- Part: the stem of the loose T-key that tightens a lathe chuck. It carries torque from a cross bar to a socket in the chuck's rim.
- Socket: 8 mm square, 11 mm deep, with a 12 mm countersunk mouth flush with the rim.
- Cross bar: 8 mm rod, 130 mm long, with a knurl in the middle 12 mm long and 8.04 mm across. It is pressed in and must stay in.
- Overhead: a chuck jaw can project 43.5 mm past the rim before it runs off its screw. Its underside is a hollow of 8 mm radius about the key's axis.
- Fingers on the bar must clear that jaw.
- Torque: 35 N m at most.
- Oily hands, coolant, drops on the floor.
- Quantity: 5,000 a year.

Torque settles the tip first. A 7.85 mm square enters the socket with 0.15 mm play and sees 35,000 / (0.208 × 7.85³) = 348 MPa in shear. I use 42CrMo4 bar bought tempered to 30 HRC, and induction-harden the tip against wear.

The shank is turned, and the square is milled on a 10 mm tip, so its corners stay clear of the socket's. The tip is 13 mm long. A cone then leads up to the 13 mm shank, which runs 1.5 mm clear inside the jaw's hollow.

The head is 16 mm across, which leaves 4 mm of wall on each side of the cross hole. It also holds the whole 12 mm knurl. One end of the hole is countersunk to start the bar.

With 90 mm overall length, the bar sits 68 mm outside the rim. Its near side is then 68 - 4 - 43.5 = 20.5 mm beyond the jaw at its furthest, just room for a finger. The key is blackened against rust.

The part in build123d (millimetres):

```python
"""Key shank. z runs outward from the end of the tip, which sits 11 mm inside the chuck's rim."""

from math import radians, tan
from build123d import *

EDGE = 0.5  # broken edges
DRILL_POINT = 140
SOCKET = 8
KEY_L, KEY_D, HEAD_D, HEAD_L, KEY_CONE = 90, 13, 16, 22, 2.5
TIP_D, TIP_L, SQUARE = 10, 13, SOCKET - 0.15
TIP_CENTRE = 2.5  # centre hole
BAR_D = 8
BAR_Z = KEY_L - HEAD_L / 2


def cone_h(d, angle=DRILL_POINT):
    return d / 2 / tan(radians(angle / 2))


def turned(profile):
    """A solid of revolution about z, from (radius, z) points."""
    with BuildPart() as part:
        with BuildSketch(Plane.XZ):
            Polygon(*profile, align=None)
        revolve(axis=Axis.Z)
    return part.part


tip, shank, head = TIP_D / 2, KEY_D / 2, HEAD_D / 2
blank = turned([(0, cone_h(TIP_CENTRE, 60)), (TIP_CENTRE / 2, 0), (tip - EDGE, 0), (tip, EDGE), (tip, TIP_L), (shank, TIP_L + KEY_CONE),
                (shank, KEY_L - HEAD_L - KEY_CONE), (head, KEY_L - HEAD_L), (head, KEY_L - EDGE), (head - EDGE, KEY_L), (0, KEY_L)])
with BuildPart() as key:
    add(blank)
    with BuildSketch():  # driving square
        Circle(head)
        Rectangle(SQUARE, SQUARE, mode=Mode.SUBTRACT)
    extrude(amount=TIP_L, mode=Mode.SUBTRACT)
    with Locations(Pos(head, 0, BAR_Z) * Rot(Y=90)):
        CounterSinkHole(BAR_D / 2, BAR_D / 2 + EDGE, counter_sink_angle=90)

result = key.part
```
